Each side of a desktop robot's upper arm hangs on its own shoulder servo through one of these pieces, so 200 are needed a year. From the shoulder axis and the arm's mid-plane, the servo's case ends at 44 mm and its horn, 26 mm across, faces outward at 46.6 mm, with a boss 10 mm across and 2.3 high and M2.5 threads every 45° on a 22 mm circle; the arm is a 20 × 40 mm slotted profile that starts 35 mm from the axis, its wide faces slotted for M5 nuts 10 mm from the mid-plane. The joint gives up to 6.5 N m per servo, the parts on the servos' front reach about 31 mm from the axis toward the lowered arm, within 21 mm of the middle, and a lead with a plug 9.5 mm wide has to get from the side of the joint to the profile.

The load runs from a flat horn along a cheek into the profile, so I print the piece solid in ABS, lying on that cheek, with its layers along the load.

The cheek is 3 mm thick at the horn and 5 mm beyond it. Five screws hold it; about their centroid the worst carries 6500 × 12.2 / 464 = 171 N. Brass sleeves, 4 mm across, take the clamping so that the ABS can't creep under these screws, and they bear on it with 171 / (4 × 3) = 14 MPa. The cheek's open end seats on the horn's boss.

Its inner face is arched, 32.4 mm from the axis at the middle, to swing past the parts on the servos' front. The socket takes 25 mm of profile, with two M5 screws through each wide face. A triangular window lightens the corner, and from it a gabled way 10.6 mm wide passes the plug and prints without support.

The model, in FreeCAD:

```python
"""Shoulder fork. One of two like halves, link along +x."""

import math
import FreeCAD as App
import Part
from FreeCAD import Vector

CLEAR = {5: 5.5}  # clearance holes
FIT = 0.2  # play a side in printed pockets; half of it round the profiles, which are a push fit
SPLIT = 0.25  # each half stops this short of the middle, so that the two don't meet
LARGE = {"d": 44, "proud": 2.6, "pcd": 22, "boss": 10}
FORK_HOLES = (-90, -45, 0, 45, 90)  # the five horn holes that a fork takes
PILOT_PLAY = 0.1  # a side, where a cheek or plate seats on the boss of a horn or idler
HORN_SLEEVE_D = 4
PROFILE_T = 20
PROFILE_W = 40
SLOT_Y = 10
LINK_START = 35
FORK_HALF, CHEEK_T, CHEEK_TIP, CHEEK_BAY = 15, 3, 4, 6.8  # half height, cheek, radius round its outer screws, radius of its mouth round the horn's boss
CHEEK_WEB, CHEEK_WEB_X, CHEEK_RUN_OUT = 2, 14, (5, 25)  # it is this much thicker beyond the horn; its chamfer runs out before the screws
TIE_HOLE, TIE_HOLES = 2.2, [(25, -10), (25, 10)]
FORK_SCREWS = (41.5, 55.5)  # along the link
SHOULDER_IN, SHOULDER_CORNER, SHOULDER_END, SHOULDER_END_Y = LARGE["d"] + LARGE["proud"], 31, 60, 25
SHOULDER_ARCH, SHOULDER_BEVEL = (32.4, 28), 32.8  # its inner face in the middle and at the cheek, and where that face's bevel begins
SHOULDER_WINDOW = ((26, 34), (41, 34), (26, 50))
LEAD_WAY, LEAD_WAY_SECTION = (37, 32.5, -8.3), ((5.3, -2.7), (5.3, 2.2), (0, 7.5))  # where it starts; 10.6 wide for a plug of 9.5; gabled, to print without support


def side(y, points):
    """Points on an upright plane, with x to the right and z up."""
    return [Vector(u, y, v) for u, v in points]


def polar(r, angles):
    return [(r * math.cos(math.radians(a)), r * math.sin(math.radians(a))) for a in angles]


def mirror_u(half):
    """A whole outline from its right half."""
    return [*half, *((-u, v) for u, v in reversed(half) if u)]


def mirror_v(half):
    """A whole outline from its upper half."""
    return [*half, *((u, -v) for u, v in reversed(half) if v)]


def prism(points, travel):
    """A polygon, extruded from its plane."""
    return Part.Face(Part.makePolygon([*points, points[0]])).extrude(travel)


def pins(points, d, travel):
    """Cylinders at points of a plane: holes or bosses."""
    return [Part.makeCylinder(d / 2, travel.Length, p, travel) for p in points]


def level(z, points):
    return [Vector(x, y, z) for x, y in points]


def cheek_inside(y):
    """A cheek's inner face from its thick web to its tip, link along +x; y is the horn's face."""
    return [(CHEEK_WEB_X + CHEEK_WEB, y - CHEEK_WEB), (CHEEK_WEB_X, y), (-CHEEK_TIP, y)]


def cheek_ears(y, bevel):
    """Fills a cheek's chamfers toward its tip, so that the sleeves have a full rim."""
    full, none = CHEEK_RUN_OUT
    outline = [(-CHEEK_TIP, y), (-CHEEK_TIP, y + CHEEK_T), (full, y + CHEEK_T), (none, y + CHEEK_T - bevel), (none, y)]
    return prism(level(-FORK_HALF, outline), Vector(0, 0, 2 * FORK_HALF))


def cheek_end(y):
    """What is cut from a cheek's end, link along +x: it seats on the horn's boss and ends round the outer screws."""
    r, pilot = LARGE["pcd"] / 2, LARGE["boss"] / 2 + PILOT_PLAY
    through = Vector(0, CHEEK_T, 0)
    waste = Part.makeBox(2 * CHEEK_TIP, CHEEK_T, 2 * FORK_HALF + 2, Vector(-2 * CHEEK_TIP, y, -FORK_HALF - 1))
    for tip in pins(side(y, [(0, -r), (0, r)]), 2 * CHEEK_TIP, through):
        waste = waste.cut(tip)
    return waste.multiFuse([
        *pins(side(y, [(0, 0)]), 2 * pilot, through),
        *pins(side(y, polar(r, FORK_HOLES)), HORN_SLEEVE_D, through),
        Part.makeCone(CHEEK_BAY, pilot, CHEEK_BAY - pilot, Vector(0, y + CHEEK_T, 0), Vector(0, -1, 0)),
        *pins(side(y + CHEEK_T, TIE_HOLES), TIE_HOLE, Vector(0, -CHEEK_T - CHEEK_WEB, 0)),
    ]).removeSplitter()


def socket(start, end, mouth, side_play=0):
    """Room for half the profile, link along x, with a lead-in at the end named mouth."""
    t, w, lead = PROFILE_T / 2 + FIT / 2, PROFILE_W / 2 + side_play, math.copysign(0.6, start + end - 2 * mouth)
    other = start + end - mouth
    return prism(side(w, mirror_v([(other, t), (mouth + lead, t), (mouth, t + abs(lead))])), Vector(0, -w, 0))


out, web, (crown, spring), bevel = SHOULDER_IN + CHEEK_T, SHOULDER_IN - CHEEK_WEB, SHOULDER_ARCH, 1.5
height = Vector(0, 0, 2 * FORK_HALF)

# the arch leaves the middle square to it
radius = ((crown - spring) ** 2 + (web - SPLIT) ** 2) / (2 * (crown - spring))
half_angle = math.asin((web - SPLIT) / radius) / 2
middle = (crown - radius * (1 - math.cos(half_angle)), SPLIT + radius * math.sin(half_angle))
arch = Part.Arc(*level(-FORK_HALF, [(crown, SPLIT), middle, (spring, web)])).toShape()
outline = Part.makePolygon(level(-FORK_HALF, [
    (spring, web), *cheek_inside(SHOULDER_IN), (-CHEEK_TIP, out), (SHOULDER_CORNER, out),
    (SHOULDER_END, SHOULDER_END_Y), (SHOULDER_END, SPLIT), (crown, SPLIT)]))
fork = Part.Face(Part.Wire([arch, *outline.Edges])).extrude(height)

rim = []
for e in fork.Edges:
    c = e.CenterOfMass
    if abs(c.z) > FORK_HALF - 0.1 and (c.y > out - 0.1 or c.x > crown + 1 and c.y > 1):
        rim.append(e)
fork = fork.makeChamfer(bevel, rim)
fork = fork.fuse(cheek_ears(SHOULDER_IN, bevel)).removeSplitter()

cuts = []
for s in (-1, 1):
    corner = [(SHOULDER_BEVEL, s * FORK_HALF), (spring - 1, s * FORK_HALF), (spring - 1, s * (FORK_HALF - SHOULDER_BEVEL + spring - 1))]
    cuts.append(prism(side(web, corner), Vector(0, -web, 0)))
cuts.append(cheek_end(SHOULDER_IN))
cuts.append(socket(LINK_START, SHOULDER_END, SHOULDER_END, FIT / 2))  # the horns set the halves apart, and the profile has play between them
cuts.append(prism(level(-FORK_HALF, [(x, y) for y, x in SHOULDER_WINDOW]), height))
cuts.extend(pins(level(-FORK_HALF, [(x, SLOT_Y) for x in FORK_SCREWS]), CLEAR[5], height))

# the lead's way from the window
way = Vector(2, -1, 0).normalize()
across = Vector(0, 0, 1)
gable = way.cross(across)
section = [Vector(*LEAD_WAY) + across * u + gable * v for u, v in mirror_u(LEAD_WAY_SECTION)]
cuts.append(prism(section, way * 30))

for waste in cuts:
    fork = fork.cut(waste)

result = fork.removeSplitter()
Part.show(result)
```
